Between the inner frame and the outer plate of a robot's thigh stand two spacers, side by side. They set the distance and line up the knee's bearings in the two walls. The front one also stops the knee.

Datum: the frame's face, x = 0, with the spacer's axis along x.

- Frame and plate: faces at x = 0 and x = 35. Each has a reamed hole of 10.02 mm, 3.5 mm deep, on the axis. An M6 screw runs from the plate through to a thread in the frame.
- Knee link: a bar at x = 13 to 24 that swings past in front. At both ends of the knee's travel its straight edge stands 9.2 mm from the front spacer's axis. It should land on the spacer 2 to 3° later, after about 1.7 mm.

If the drive pushes on at its peak, the link presses with 7.2 kN. Two legs with two spacers each make 200 a year.

The link decides the diameter: 9.2 - 1.7 = 7.5 mm of radius, so 15 mm.

The spacer is turned from 6061-T6, 35 mm between its shoulders, with a 6.6 mm hole for the screw. At each end a spigot of 10 mm enters the reamed hole with 0.02 mm of play and lines up the two walls. The spigots are 3 mm long in holes 3.5 mm deep, so the shoulders seat first and set the distance.

As a stop it is a short beam. With 7.2 kN near its middle and simple supports, the moment is 7,200 x 18.5 x 16.5 / 35 = 63 N m. The section modulus is 319 mm³, which gives 197 MPa, below the yield of 6061-T6. The screw inside and the clamped ends help. I leave the rear spacer the same, though nothing strikes it.

CAD program (build123d, mm):

```python
"""Thigh spacer. Its spigots line the plate's bushes up with the frame.

Drawn along z: the frame's face is z = 0, the plate's z = 35. THIGH_FACE and EAR_IN are the same two faces, counted from the middle of the knee.
"""

from build123d import *

LEAD_IN = 0.3
CLEARANCE = {2: 2.4, 2.5: 2.9, 3: 3.4, 4: 4.5, 5: 5.5, 6: 6.6, 8: 9}  # ISO 273 medium
THIGH_FACE = 8
EAR_IN = 43
SPACER_SPIGOT = (10, 3)
ADD = Mode.ADD
X, Y, Z = Vector(1, 0, 0), Vector(0, 1, 0), Vector(0, 0, 1)
AXES = {"x": X, "y": Y, "z": Z}


def across(axis, at):
    """The sketch plane square to an axis: (y, z) across x, (x, z) across y, (x, y) across z."""
    return {"x": Plane.YZ.offset(at), "y": Plane.XZ.offset(-at), "z": Plane.XY.offset(at)}[axis]


def spot(axis, at, point):
    return across(axis, at).from_local_coords(tuple(point))


def turn(*corners, axis="z", centre=(0, 0), mode=ADD):
    """Revolves a profile of (diameter, place along the axis) or (diameter, place, chamfer)."""
    points, broken = [Vector(c[0] / 2, c[1]) for c in corners], []
    for k, (corner, p) in enumerate(zip(corners, points)):
        broken += [p] if len(corner) == 2 else [p + (q - p).normalized() * corner[2] for q in (points[k - 1], points[(k + 1) % len(points)])]
    origin, out = spot(axis, 0, centre), Y if axis == "x" else X
    with BuildSketch(Plane(origin, out, out.cross(AXES[axis]))) as profile:
        with BuildLine():
            Polyline(*broken, close=True)
        make_face()
    revolve(profile.sketch.faces(), Axis(origin, AXES[axis]), mode=mode)


(spigot_d, spigot), length = SPACER_SPIGOT, EAR_IN - THIGH_FACE
with BuildPart() as spacer:
    turn((CLEARANCE[6], -spigot), (spigot_d, -spigot, LEAD_IN), (spigot_d, 0), (15, 0), (15, length), (spigot_d, length), (spigot_d, length + spigot, LEAD_IN), (CLEARANCE[6], length + spigot))

result = spacer.part
```
